- Filler opening for a sprayer's tank, used outdoors with water and dye.
- Datum: the crown of the tank; heights are up from there.
- Tank: lying PVC pipe, 125 mm outside and 3.2 thick, with a round hole of 50.2 mm cut through its crown. The joint must be watertight.
- A sheet jacket lies over the tank and is lowered over the finished neck; its opening is 61.5 mm.
- Cap: a plug of 49.7 mm, 14 long, that has to stand on something at its lower end. Its O-ring lies 8 mm below the neck's mouth, needs a 50.0 mm bore there, and measures 50.4 mm when free.
- The mouth must be at least 25 mm up, above the jacket and its screws.
- Load: a hand pressing the cap in. One a year.

PVC cements to PVC, so I turn the neck from thick-walled PVC tube, in two set-ups.

A flat shoulder of 54 mm stands on the crown, and a 50 mm spigot goes down through the hole with 0.1 mm all round for gap-filling cement. The pipe falls away to the sides: there its inner face is 8.7 mm below the crown. The spigot is 12.5 mm long, so it passes the whole wall everywhere. The price is that it reaches 9 mm into the tank at the crown and traps some air.

The mouth is at 27.5 mm. Its 50 mm bore is 14 deep and ends on a step, where the bore narrows to 44 and the plug stands. A lead-in opens to 51.8 mm, so the free O-ring enters without being cut. A 60 mm bead stiffens the mouth and still passes the jacket.

CAD program (CadQuery, mm):

```python
"""Neck, about the z axis, mouth up. z = 0 is the deck under the tank: the tank's crown, on which the shoulder stands, is at z = 130.5."""

import cadquery as cq

TANK_R = 62.5
TANK_Z = 68
NECK_D = 54
NECK_BEAD = 60
NECK_SPIGOT = 50
NECK_BORE = 44
NECK_FOOT = 118
NECK_TOP = 158
CAP_SEAT = 50
CAP_PLUG = 14

NECK_SEAT = TANK_Z + TANK_R

bead = NECK_BEAD / 2
neck = (
    cq.Workplane("XZ")
    .polyline([
        (NECK_BORE / 2, NECK_FOOT),
        (NECK_SPIGOT / 2 - 0.5, NECK_FOOT),
        (NECK_SPIGOT / 2, NECK_FOOT + 0.5),
        (NECK_SPIGOT / 2, NECK_SEAT),
        (NECK_D / 2, NECK_SEAT),
        (NECK_D / 2, NECK_TOP - 12),
        (bead, NECK_TOP - 9),
        (bead, NECK_TOP - 1),
        (bead - 1, NECK_TOP),
        (CAP_SEAT / 2 + 0.9, NECK_TOP),
        (CAP_SEAT / 2, NECK_TOP - 3.4),
        (CAP_SEAT / 2, NECK_TOP - CAP_PLUG),
        (NECK_BORE / 2, NECK_TOP - CAP_PLUG),
    ])
    .close()
    .revolve(360, (0, 0, 0), (0, 1, 0))
)

result = neck
```
